Hold down a 2.65 kg battery in a lifter's control box. The box is tipped through 90° in use, so the battery then lies on one long side, and it gets knocked about in vans.

The battery is 151 mm long, 65 wide and 94 high, and stands on a flat steel deck. From its centre, the deck has M4 threads at 88 mm toward each end. The terminals are at one end of the top: two tabs, 6.3 mm wide, 64 mm along and 24 mm to either side. Nothing metal may come near them. A 3 mm foam cushion is available for the top. The lid's underside is 106 mm above the deck. The battery must come out with one tool. Sixty a year.

The battery needs holding in all directions, because the box tips. A hat-shaped strap over its length holds it down and endways, and two ears, reaching 13 mm down its long sides, stop it sliding when the box lies over. All of this comes from one cross-shaped blank of 1.5 mm DC01 sheet, laser cut and folded.

The strap is 30 mm wide. It passes between the terminals with nearly 6 mm to each tab, so the end leg can go straight down. Legs and ears have 0.5 mm of play to the case.

Inside, the top is 96 mm above the deck. That leaves 2 mm over the battery for the 3 mm cushion, which is squeezed and takes up rattle. The outside is 97.5 mm high, clear of the lid. Each foot has a 5 mm hole for its M4 screw, so two screws free the battery.

CAD program (build123d, mm):

```python
"""Battery strap."""

from build123d import *

SHEET_T = 1.5
SHEET_R = 2
BATTERY_L = 151
BATTERY_W = 65
BATTERY_H = 94
STRAP_W = 30
STRAP_FOOT = 96
STRAP_EAR = 16
STRAP_SCREW = 88
STRAP_PLAY = 0.5
CUSHION_ROOM = 2


def outline(corners):
    """A sketch through corners (x, y) or (x, y, radius)."""
    points = [c[:2] for c in corners]
    if sum(a[0] * b[1] - a[1] * b[0] for a, b in zip(points, points[1:] + points[:1])) < 0:
        points.reverse()
    with BuildSketch(mode=Mode.PRIVATE) as sketch:
        Polygon(*points, align=None)
        for x, y, radius in (c for c in corners if len(c) == 3):
            fillet(sketch.vertices().sort_by_distance((x, y, 0))[0], radius)
    return sketch.sketch


def folded(path, t, r):
    """The section of a sheet of thickness t along a middle line with square bends of inside radius r."""
    ways = [(Vector(b) - Vector(a)).normalized() for a, b in zip(path, path[1:])]
    lefts = [Vector(-w.Y, w.X) * (t / 2) for w in ways]
    sides = []
    for s in (1, -1):
        side = [tuple(Vector(path[0]) + lefts[0] * s)[:2]]
        for k in range(1, len(ways)):
            corner = Vector(path[k]) + (lefts[k - 1] + lefts[k]) * s
            side.append((corner.X, corner.Y, r if ways[k - 1].cross(ways[k]).Z * s > 0 else r + t))
        sides.append(side + [tuple(Vector(path[-1]) + lefts[-1] * s)[:2]])
    return outline(sides[0] + sides[1][::-1])


STRAP_TOP = BATTERY_H + CUSHION_ROOM + SHEET_T / 2
STRAP_LEG, STRAP_SIDE = ((size + SHEET_T) / 2 + STRAP_PLAY for size in (BATTERY_L, BATTERY_W))

hat = [(STRAP_FOOT, SHEET_T / 2), (STRAP_LEG, SHEET_T / 2), (STRAP_LEG, STRAP_TOP)]
ears = [(STRAP_SIDE, STRAP_TOP - STRAP_EAR), (STRAP_SIDE, STRAP_TOP)]
with BuildPart() as part:
    for plane, half in ((Plane.YZ, hat), (Plane.XZ, ears)):
        extrude(plane * folded([(s * x, z) for s in (1, -1) for x, z in half[::s]], SHEET_T, SHEET_R), STRAP_W / 2, both=True)
    with Locations((0, -STRAP_SCREW), (0, STRAP_SCREW)):
        Hole(2.5)

result = part.part
```
